- Carries torque from a sprung hub at the wearer's hip to the side hinge of his thigh link, and ends the hip's swing at 30° back and 120° forward.
- Datum: the hub's axis and the case's inner face; inboard is positive, the thigh link points down.
- Hub: 14.96 mm square with corners rounded to 3.4 mm, its end at +6 mm, tapped M6. Beside it a bearing's inner ring, 23.8 mm across, lies at −1 mm and must not be clamped.
- Hinge: an 8 mm pin running fore and aft, 33 mm down, at +7.5 mm, in two flanged bushes 10 mm outside and 9.5 mm long. The fork is 23.2 mm wide inside, and its web lies 8 mm from the pin. The swing must end at 10° in and 30° out.
- A fixed buffer, from 16 to 36 mm out, has two faces; at each end of the swing one of them stands 75° from the link.
- Loads: 22 N m; 790 N on the buffer at 28 mm.
- 1,200 a year.

All of this lies within a few millimetres of the case, so the arm is a flat 9 mm plate, 0.5 mm off the case, with a thicker knuckle at its end. The neck is 21 mm wide. 22 N m across 9 × 21 mm is 33 MPa, easy for 7075.

A 15 mm square socket takes the hub. Its 3.5 mm floor is clamped on the hub's end by the M6 screw. The boss round the socket stops 0.1 mm short of the bearing, so the ring isn't squeezed.

Two horns, one each side, reach 36 mm out with their faces 75° from the link. Each lands flat on its own face of the buffer, so a stumble's torque ends in the case. The hub still has to hold the arm against the buffer's push.

The knuckle is 21 mm wide, so with two 1 mm bush flanges it leaves 0.2 mm in the fork. Its end is cut to two faces that meet the fork's web at 10° and 30°, and the hinge needs no separate stops. Socket, outline, knuckle and bore are all milled.

CAD program (FreeCAD, mm):

```python
"""Hip arm.

The origin is on the hub's axis at the case's inner face. x points down the link and z outboard, so the brief's inboard sizes are negative here.
UNIT_X and SIDE_X are the case's inner face and the hinge pin, measured from the wearer's middle.
"""

import math
import FreeCAD as App
import Part
from FreeCAD import Vector

UNIT_X = 189.5
SIDE_DROP, SIDE_X, SIDE_RANGE = 33, 182, (-10, 30)  # thigh side hinge below the hip axis
KNUCKLE_R = 7.5
KNUCKLE_W = 21
BUSH_D = 10
BRACKET_WEB = 8
HIP_ARM_W, HIP_ARM_Z, KNUCKLE_FILLET = 30, (-9.5, -0.5), 4.2
HORN_R, HORN_ANGLE, HORN_TIP, HORN_ROOT = 36, 75, 8, 19  # reach; degrees from the link to its face, and across its tip; where its back meets the neck
LEAD_IN = 0.5
CORNER_R = 3.2
MAIN_BEARING_Z = 1
SQUARE = 15
SQUARE_Z = -6


def polar(radius, angle, centre=(0, 0)):
    return (centre[0] + radius * math.cos(math.radians(angle)), centre[1] + radius * math.sin(math.radians(angle)))


def lead_in(d, mouth, inward, size=LEAD_IN):
    """What a countersink takes from the mouth of a bore."""
    return Part.makeCone(d / 2 + size, d / 2 - 0.1, size + 0.1, mouth, inward)


KNUCKLE = Vector(SIDE_DROP, 0, SIDE_X - UNIT_X)  # the pin, on the hip arm
KNUCKLE_ROOT = math.degrees(math.asin((HIP_ARM_Z[0] - KNUCKLE.z - KNUCKLE_FILLET) / (KNUCKLE_R + KNUCKLE_FILLET)))
KNUCKLE_FOOT = polar(KNUCKLE_R + KNUCKLE_FILLET, 180 - KNUCKLE_ROOT)[0]


def hinge_stop(angle, lever):
    """A point of the knuckle's stop face for that end of the swing, about the pin."""
    return polar(lever, angle + math.copysign(90, angle), polar(BRACKET_WEB, angle))


def knuckle_profile():
    """The hip arm's lower end seen along the pin: x down the link, y outward."""
    inner, outer = (z - (SIDE_X - UNIT_X) for z in HIP_ARM_Z)
    inward, outward = SIDE_RANGE
    reach = (outer - BRACKET_WEB * math.sin(math.radians(outward))) / math.cos(math.radians(outward))
    root, foot = KNUCKLE_ROOT, KNUCKLE_FOOT
    fillet_centre = polar(KNUCKLE_R + KNUCKLE_FILLET, 180 - root)

    def points(*pairs):
        return [KNUCKLE + Vector(x, -HORN_R, y) for x, y in pairs]

    def arc(*pairs):
        return Part.Arc(*points(*pairs)).toShape()

    edges = [arc(hinge_stop(inward, 1.5), polar(BRACKET_WEB - 0.3, (inward + outward) / 2), hinge_stop(outward, 1.5))]
    edges += Part.makePolygon(points(hinge_stop(outward, 1.5), hinge_stop(outward, reach), (-SIDE_DROP, outer), (-SIDE_DROP, inner), (foot, inner))).Edges
    edges.append(arc((foot, inner), polar(KNUCKLE_FILLET, (90 - root) / 2, fillet_centre), polar(KNUCKLE_R, 180 - root)))
    edges.append(arc(polar(KNUCKLE_R, 180 - root), (0, -KNUCKLE_R), polar(KNUCKLE_R, -72)))
    edges += Part.makePolygon(points(polar(KNUCKLE_R, -72), hinge_stop(inward, 3.8), hinge_stop(inward, 1.5))).Edges
    return Part.Face(Part.Wire(edges))


def hip_arm_plan(height):
    """Boss, neck and the two horns that meet the buffer."""
    half = [polar(HORN_R, HORN_ANGLE), polar(HORN_R, HORN_ANGLE - HORN_TIP), (HORN_ROOT, KNUCKLE_W / 2), (SIDE_DROP + BRACKET_WEB + 1, KNUCKLE_W / 2)]
    outline = [(0, 0)] + half + [(x, -y) for x, y in reversed(half)] + [(0, 0)]
    face = Part.Face(Part.makePolygon([Vector(x, y, -height / 2) for x, y in outline]))
    plan = face.extrude(Vector(0, 0, height))
    plan = plan.fuse(Part.makeCylinder(HIP_ARM_W / 2, height, Vector(0, 0, -height / 2))).removeSplitter()

    # only the upright edges have their middle at z = 0
    uprights = [e for e in plan.Edges if abs(e.CenterOfMass.z) < 1e-3]
    plan = plan.makeFillet(CORNER_R, [e for e in uprights if e.CenterOfMass.x > 0 and math.hypot(e.CenterOfMass.x, e.CenterOfMass.y) < SIDE_DROP])
    uprights = [e for e in plan.Edges if abs(e.CenterOfMass.z) < 1e-3]
    return plan.makeFillet(1, [e for e in uprights if abs(e.CenterOfMass.y) > HORN_R - 5])


HIP_ARM_BOSS, HIP_ARM_TOP = 23.6, MAIN_BEARING_Z - 0.1  # the screw clamps the arm on the hub's end; its boss stops short of the main bearing's inner ring


def hub_socket(depth):
    socket = Part.makeBox(SQUARE, SQUARE, depth, Vector(-SQUARE / 2, -SQUARE / 2, SQUARE_Z))
    middle = SQUARE_Z + depth / 2
    return socket.makeFillet(CORNER_R, [e for e in socket.Edges if abs(e.CenterOfMass.z - middle) < 1e-3])


arm = knuckle_profile().extrude(Vector(0, 2 * HORN_R, 0))
arm = arm.common(hip_arm_plan(40))
base = Vector(0, 0, HIP_ARM_Z[0])
arm = arm.multiFuse([
    Part.makeCylinder(HIP_ARM_W / 2, HIP_ARM_Z[1] - HIP_ARM_Z[0], base),
    Part.makeCylinder(HIP_ARM_BOSS / 2, HIP_ARM_TOP - HIP_ARM_Z[0], base),
]).removeSplitter()

arm = arm.cut(hub_socket(10))
# the socket's mouth, without the boss's rim
mouth = [e for e in arm.Edges if abs(e.CenterOfMass.z - HIP_ARM_TOP) < 1e-3 and e.Length < SQUARE]
arm = arm.makeChamfer(LEAD_IN, mouth)
arm = arm.cut(Part.makeCylinder(6.6 / 2, 30, Vector(0, 0, -15)))

arm = arm.cut(Part.makeCylinder(BUSH_D / 2, HIP_ARM_W, KNUCKLE + Vector(0, -HIP_ARM_W / 2, 0), Vector(0, 1, 0)))
for side in (-1, 1):
    arm = arm.cut(lead_in(BUSH_D, KNUCKLE + Vector(0, side * KNUCKLE_W / 2, 0), Vector(0, -side, 0)))

result = arm.removeSplitter()
Part.show(result)
```
